- Closes the rear of a 25 mm bore air cylinder and lets air in. Datum: outer face, z inward, port side -y.
- Barrel face at z = 12.75, with a 26 H8 seat 2.6 deep, then a 20 degree cone; a 23 x 1.5 O-ring seals it.
- A 3 mm dowel stands 3 out of the barrel at (6, -16.5).
- Four screws on a 26 square: heads 12 x 7, plain neck 7.5, shank 15, of which 9.5 must enter the barrel. No head may stand out.
- A 17 mm cushion ring lands at z = 13.45. The piston's 24.6 rim is 2.85 behind its face; metal may meet only after 0.85 of give.
- An M6 nut and stud on the axis reach z = 6.75 at worst.
- Host: M5 port, 6 H9 centring hole 4 deep.
- Stay inside the barrel's outline: 40 square, 1.5 rib, three open switch slots.
- 10 bar, proof 15. 5,000 a year.

With 5,000 a year and a deep seat on both faces, I mill the cap from 6061 flat bar. Wrought metal has no pores for the bored seats to open, and it anodises well.

The spigot is 25.94 across and 2.7 long. Its O-ring groove is 1.2 deep, which squeezes the 1.5 cord by about 20 per cent. A 20.4 recess, 2 deep, puts its floor at 13.45 and the spigot's end exactly 0.85 from the piston's rim.

A 13 mm room runs down to z = 6.5 for nut and stud. It leaves 2.5 of metal over the centring hole. The port's 2 mm drilling opens straight into this room.

The screw pockets are 7.25 deep, so the heads lie 0.25 under the face. At 12.6 across, a closed pocket would leave a corner skin of about 0.4, so they open through the corners. The outline is 39.6 square, just inside the barrel's.

CAD program (build123d, mm):

```python
"""Rear cap."""

from math import radians, tan
from build123d import *

BODY_LENGTH = 79.5
BARREL_LENGTH = 54
CAP_THICK = (BODY_LENGTH - BARREL_LENGTH) / 2
SCREW_SQUARE = 26  # UNITOP compact cylinder pattern for bore 25
CORNER = SCREW_SQUARE / 2
EDGE, FINE_EDGE = 0.3, 0.15  # broken edges and lead-ins
PITCH = {4: 0.7, 5: 0.8, 6: 1.0}
DRILL_POINT = 140
CAP_SIDE = 39.6
CORNER_RADIUS = 7
RIB_HEIGHT = 1.5
RIB_WIDTH, RIB_SLOPE = 14, 30
RIB_CREST_RADIUS, RIB_FOOT_RADIUS = 2, 4.5
SLOT_MOUTH = 5.2  # T-slot for size 8 cylinder switches
SLOT_WIDTH, SLOT_HEIGHT = 6.5, 3.8  # the room behind its lips
SLOT_RADIUS = 1.7  # round enough for an end mill
SLOT_FLOOR = 15.2  # from the axis
LIP_RADIUS = 0.4
MOUTH_D = 26
DOWEL_D = 3
DOWEL_X, DOWEL_Y = 6, -16.5
DOWEL_SLIP_D, DOWEL_SLIP_DEPTH = DOWEL_D + 0.03, 3.4  # the cap's hole
DOWEL_DRILL, DOWEL_DRILL_PAST = 2.8, 0.8  # ahead of the reamer
SPIGOT_D = MOUTH_D - 0.06
SPIGOT_LENGTH = 2.7
GLAND_DEPTH, GLAND_WIDTH = 1.2, 1.9  # 18 to 20 % squeeze, 78 % fill
CAP_GLAND_D = MOUTH_D - 2 * GLAND_DEPTH
RECESS_D, RECESS_DEPTH = 20.4, 2  # the cushion lands on its floor
RECESS_FLOOR = CAP_THICK + SPIGOT_LENGTH - RECESS_DEPTH
POCKET_D = 12.6
POCKET_DEPTH = 7.25
POCKET_LIP = 10.5  # from the axis to where a pocket opens through the corner
SLEEVE_HOLE = 8.2
PORT_THREAD = 5  # M5 air port
PORT_FROM_END = 8
PORT_DEPTH, PORT_DRILLED = 5.5, 7.5
PORT_FACE = CAP_SIDE / 2 + RIB_HEIGHT
AIR_D = 2
LOCATING_D, LOCATING_DEPTH = 6, 4  # 6 H9 centring hole
NUT_ROOM_D, NUT_ROOM_FLOOR = 13, 6.5
GUIDE_CORNERS = [(CORNER, CORNER), (-CORNER, -CORNER)]
SCREW_CORNERS = [(-CORNER, CORNER), (CORNER, -CORNER)]
ALL_CORNERS = GUIDE_CORNERS + SCREW_CORNERS
CAP_DOWEL = (DOWEL_X, DOWEL_Y)
PORT_PLANE = Plane((0, -PORT_FACE, PORT_FROM_END), x_dir=(1, 0, 0), z_dir=(0, -1, 0))
ON_BASE = (Align.CENTER, Align.CENTER, Align.MIN)


def core_d(thread):
    return thread - PITCH[thread]


def point_length(d):
    return d / 2 / tan(radians(DRILL_POINT / 2))


def half_section(*points):
    """A turned shape's half section from (radius, z) corners."""
    with BuildSketch(Plane.XZ) as section:
        Polygon(*points, align=None)
    return section.sketch


def drilled(d, depth):
    """Half section of a drilled hole that runs down from z = 0."""
    return [(d / 2, -depth), (0, -depth - point_length(d)), (0, 0)]


def tapped_hole(thread, tapped, depth, sink=FINE_EDGE):
    """A countersunk blind thread that runs down from z = 0."""
    r, core = thread / 2, core_d(thread)
    with BuildPart() as hole:
        revolve(half_section((r + sink, 0), (r, -sink), (r, -tapped), (core / 2, -tapped), *drilled(core, depth)), Axis.Z)
    return hole.part


def dowel_hole(d, depth):
    """A countersunk, reamed blind hole that runs down from z = 0."""
    r = d / 2
    with BuildPart() as hole:
        revolve(half_section((r + EDGE, 0), (r, -EDGE), (r, -depth), (DOWEL_DRILL / 2, -depth), *drilled(DOWEL_DRILL, depth + DOWEL_DRILL_PAST)), Axis.Z)
    return hole.part


def rims(part, z, *diameters):
    """The full circles of those diameters at height z."""
    circles = part.edges().filter_by(GeomType.CIRCLE).filter_by_position(Axis.Z, z - 0.01, z + 0.01)
    return [e for e in circles if e.is_closed and any(abs(2 * e.radius - d) < 0.01 for d in diameters)]


def plain_outline(side):
    """A rounded square with the port rib."""
    half, crest, foot = side / 2, RIB_WIDTH / 2, RIB_WIDTH / 2 + RIB_HEIGHT / tan(radians(RIB_SLOPE))
    with BuildSketch() as section:
        RectangleRounded(side, side, CORNER_RADIUS)
        Polygon((-foot, -half), (-crest, -half - RIB_HEIGHT), (crest, -half - RIB_HEIGHT), (foot, -half), align=None)
        fillet(section.vertices().group_by(Axis.Y)[0], RIB_CREST_RADIUS)
        fillet([v for v in section.vertices() if abs(abs(v.X) - foot) < 0.01], RIB_FOOT_RADIUS)
    return section.sketch


def outline(side):
    """The cap's section, which follows the barrel's: switch slots in the three faces without the rib."""
    with BuildSketch() as section:
        add(plain_outline(side))
        with PolarLocations(SLOT_FLOOR + SLOT_HEIGHT / 2, 3, angular_range=270):
            RectangleRounded(SLOT_HEIGHT, SLOT_WIDTH, SLOT_RADIUS, mode=Mode.SUBTRACT)
        with PolarLocations(side / 2, 3, angular_range=270):
            Rectangle(SLOT_HEIGHT, SLOT_MOUTH, mode=Mode.SUBTRACT)
        fillet([v for v in section.vertices() if abs(min(abs(v.X), abs(v.Y)) - SLOT_MOUTH / 2) < 0.01], LIP_RADIUS)
    return section.sketch


def pockets(corners):
    """Round pockets for the collar screws' heads, open through the corners."""
    with BuildSketch() as section:
        with Locations(*corners):
            Circle(POCKET_D / 2)
        reach = (POCKET_LIP + POCKET_D / 2) / CORNER
        with Locations(*[(x * reach, y * reach) for x, y in corners]):
            Rectangle(POCKET_D, POCKET_D)
    return section.sketch


def cap_blank(corners):
    """The cap before its centring hole, nut room and air drilling. The outer face is z = 0."""
    with BuildPart() as cap:
        extrude(outline(CAP_SIDE), CAP_THICK, dir=(0, 0, 1))
        extrude(pockets(corners), POCKET_DEPTH, dir=(0, 0, 1), mode=Mode.SUBTRACT)
        chamfer(cap.faces().sort_by(Axis.Z)[0].edges(), EDGE)
        with Locations(*corners):
            Cylinder(SLEEVE_HOLE / 2, CAP_THICK, align=ON_BASE, mode=Mode.SUBTRACT)
        chamfer(rims(cap, POCKET_DEPTH, SLEEVE_HOLE), EDGE)
        # Spigot, with the O-ring's groove at its root
        with Locations((0, 0, CAP_THICK)):
            Cylinder(CAP_GLAND_D / 2, GLAND_WIDTH, align=ON_BASE)
        with Locations((0, 0, CAP_THICK + GLAND_WIDTH)):
            Cylinder(SPIGOT_D / 2, SPIGOT_LENGTH - GLAND_WIDTH, align=ON_BASE)
        chamfer(rims(cap, CAP_THICK + SPIGOT_LENGTH, SPIGOT_D), EDGE)
        with Locations((0, 0, RECESS_FLOOR)):
            Cylinder(RECESS_D / 2, RECESS_DEPTH, align=ON_BASE, mode=Mode.SUBTRACT)
        with Locations(PORT_PLANE):
            add(tapped_hole(PORT_THREAD, PORT_DEPTH, PORT_DRILLED), mode=Mode.SUBTRACT)
        with Locations((*CAP_DOWEL, CAP_THICK)):
            add(dowel_hole(DOWEL_SLIP_D, DOWEL_SLIP_DEPTH), mode=Mode.SUBTRACT)
    return cap.part


with BuildPart() as cap:
    add(cap_blank(ALL_CORNERS))
    Cylinder(LOCATING_D / 2, LOCATING_DEPTH, align=ON_BASE, mode=Mode.SUBTRACT)
    chamfer(rims(cap, 0, LOCATING_D), EDGE)
    with Locations((0, 0, NUT_ROOM_FLOOR)):
        Cylinder(NUT_ROOM_D / 2, CAP_THICK, align=ON_BASE, mode=Mode.SUBTRACT)
    # The port's drilling opens into the room for the piston nut
    with Locations(PORT_PLANE):
        Hole(AIR_D / 2, PORT_FACE)

result = cap.part
```
